A hydraulic jack needs a closure for the top of its cylinder. It guides and seals the 34.9 mm ram, clamps the reservoir shell, and is the piston's last stop, level with the cylinder's rim.

Heights count from that rim. The cylinder has a 57.95 mm spigot down to 3.5 mm below it, then an M60 × 1.5 thread down to 17.5. At 20 mm below it widens to 62. Two notches, 3.5 mm deep, cross the rim. The shell's roof lies 1.75 mm above the rim and has a 68.4 mm hole. On it lies a 68 × 74 mm gasket, 3 mm thick, to be squeezed to 2.25.

The room above the piston must breathe into the reservoir, which surrounds the cylinder under that roof. Normally oil spills before the piston arrives. If that fails, 640 bar on the 50 mm bore pushes with 126 kN. The press frame is 78 mm above the rim. Service removes this part to reach the seals. Yearly need: 4,000, for damp, dirty workshops.

One part has to centre the ram, set the gasket's squeeze and survive 126 kN, so I turn it from 42CrMo4 hollow bar, quenched and tempered. Thread, register, ram bore and seal groove are cut in one chucking, which keeps them concentric.

A thread has play, so a 58 mm register centres the nut on the spigot. It is 3 mm deep against the spigot's 3.5, so the nut seats on the rim. The flange then stands 4 mm above the rim, which leaves the gasket 2.25.

The skirt is 68 mm outside, with 10 mm of thread engaged. Its weakest section is the 61 mm thread relief, less the vent hole: 126,000 N / 702 mm² = 179 MPa in direct tension. Bending from the roof adds to that.

The relief also links the notches to a 2 mm vent through the skirt, wherever the nut stops turning.

The ram bore is 35.1 mm. Its 40 mm groove squeezes a 3 mm O-ring by 0.45. A 48 mm hexagon takes the spanner.

The part in OpenSCAD (millimetres):

```openscad
// Top nut. Its heights count from the flange's underside, 4 mm above the cylinder's rim; FLOOR_Z, SEAT_Z and NUT_Z count from the underside of the jack's base.

$fn = 192;

FLOOR_Z = 20;
SEAT_Z = 34;
POINT = tan(31);  // slope of a drill's point
UNDERCUT = 2.5;
LEAD_IN = 1;
STROKE = 125;
SHELL_H = 137.5;
GASKET_SET = 2.25;
NUT_Z = SEAT_Z + SHELL_H + 2 * GASKET_SET;
NUT_D = 74;
NUT_FLANGE = 4;
NUT_H = 15;
NUT_AF = 48;
NUT_BORE = 35.1;
SKIRT_D = 68;  // the nut screws over the cylinder
SKIRT_L = 19.5;
NUT_THREAD = 60;
NUT_RELIEF = 61;
REGISTER_D = 58;
REGISTER_L = 3;
WIPER_GROOVE = 40;
WIPER_W = 4;
WIPER_Z = 3;
PISTON_H = 25;
OVERRUN = 2;
ROOF = FLOOR_Z + PISTON_H + STROKE + OVERRUN - NUT_Z;  // the nut's roof seats on the cylinder, which sets the gaskets' squeeze, and is the piston's last stop
VENT_D = 2;
VENT_Z = ROOF - REGISTER_L - UNDERCUT / 2;  // through the notches it vents the room above the piston
eps = 0.01;

module rod(d, z0, z1) {
    translate([0, 0, z0])
        cylinder(d = d, h = z1 - z0);
}

// A drilled hole with its point, going up from z = 0.
module drilled(d, depth) {
    rotate_extrude()
        polygon([
            [0, -1],
            [d / 2, -1],
            [d / 2, depth],
            [0, depth + d / 2 * POINT]
        ]);
}

// Skirt and flange, with their lead-in chamfers.
module body() {
    rotate_extrude()
        polygon([
            [0, -SKIRT_L],
            [SKIRT_D / 2 - LEAD_IN, -SKIRT_L],
            [SKIRT_D / 2, -SKIRT_L + LEAD_IN],
            [SKIRT_D / 2, 0],
            [NUT_D / 2, 0],
            [NUT_D / 2, NUT_FLANGE - LEAD_IN],
            [NUT_D / 2 - LEAD_IN, NUT_FLANGE],
            [0, NUT_FLANGE]
        ]);
}

register = ROOF - REGISTER_L;

module nut() {
    difference() {
        union() {
            body();
            cylinder(r = NUT_AF / 2 / cos(30), h = NUT_H, $fn = 6);
        }
        rod(NUT_BORE, -SKIRT_L - 1, NUT_H + 1);
        rod(NUT_THREAD, -SKIRT_L - 1, register);  // M60x1.5
        rod(NUT_RELIEF, register - UNDERCUT, register);
        rod(REGISTER_D, register - eps, ROOF);
        rod(WIPER_GROOVE, WIPER_Z, WIPER_Z + WIPER_W);
        translate([0, SKIRT_D / 2, VENT_Z])
            rotate([90, 0, 0])
                drilled(VENT_D, (SKIRT_D - NUT_THREAD) / 2);
    }
}

nut();
```
